In a robot's joint, a reducer's input hub slides on to a motor shaft and must be held there endwise. This part sits between the hub's end and the screw in the shaft.

- Shaft 14 mm, with an M5 thread in its end.
- The hub has a 14 mm bore and ends 0.5 mm beyond the shaft.
- In one of the two joints the hub's end lies in a recess 20 mm across and 16.5 mm deep.
- Screw M5 × 12, grade 12.9, tightened to about 10 kN. Its head is 8.5 mm across and 5 mm high.
- The reducer pushes the hub endwise with about 100 N, either way, at up to 5,420 rpm.
- Greased, closed room.
- 2,000 a year.

The 100 N from the reducer is small. What loads this washer is its own screw: the head presses near the middle, while the hub supports only the ring outside its 14 mm bore.

With 10 kN and a lever of about 4.75 mm, the ring carries 10,000 × 4.75 / 2π = 7,560 N mm. Its section is 6.85 mm wide and 3.5 mm thick, which gives about 540 MPa. Mild steel would dish, so it is turned from quenched and tempered 42CrMo4 bar. At 2 mm thick the stress would be three times as high.

The outside is 19 mm, which leaves 0.5 mm all round in the recess. The hole is 5.3 mm for the M5 screw. At 3.5 mm thick, with the 0.5 mm gap to the shaft, the screw still has 8 mm in the thread. The washer is parted off, faced to length, tumbled and blackened; the grease does the rest against rust.

The part in FreeCAD (millimetres):

```python
"""Wave generator washer."""

import FreeCAD as App
import Part
from FreeCAD import Vector

WAVE_WASHER = (19, 5.3, 3.5)


def make_ring(outer, inner, height):
    """Washers, buffers, standoffs and other plain rings."""
    plain = Part.makeCylinder(outer / 2, height)
    return plain.cut(Part.makeCylinder(inner / 2, height))


result = make_ring(*WAVE_WASHER)
Part.show(result)
```
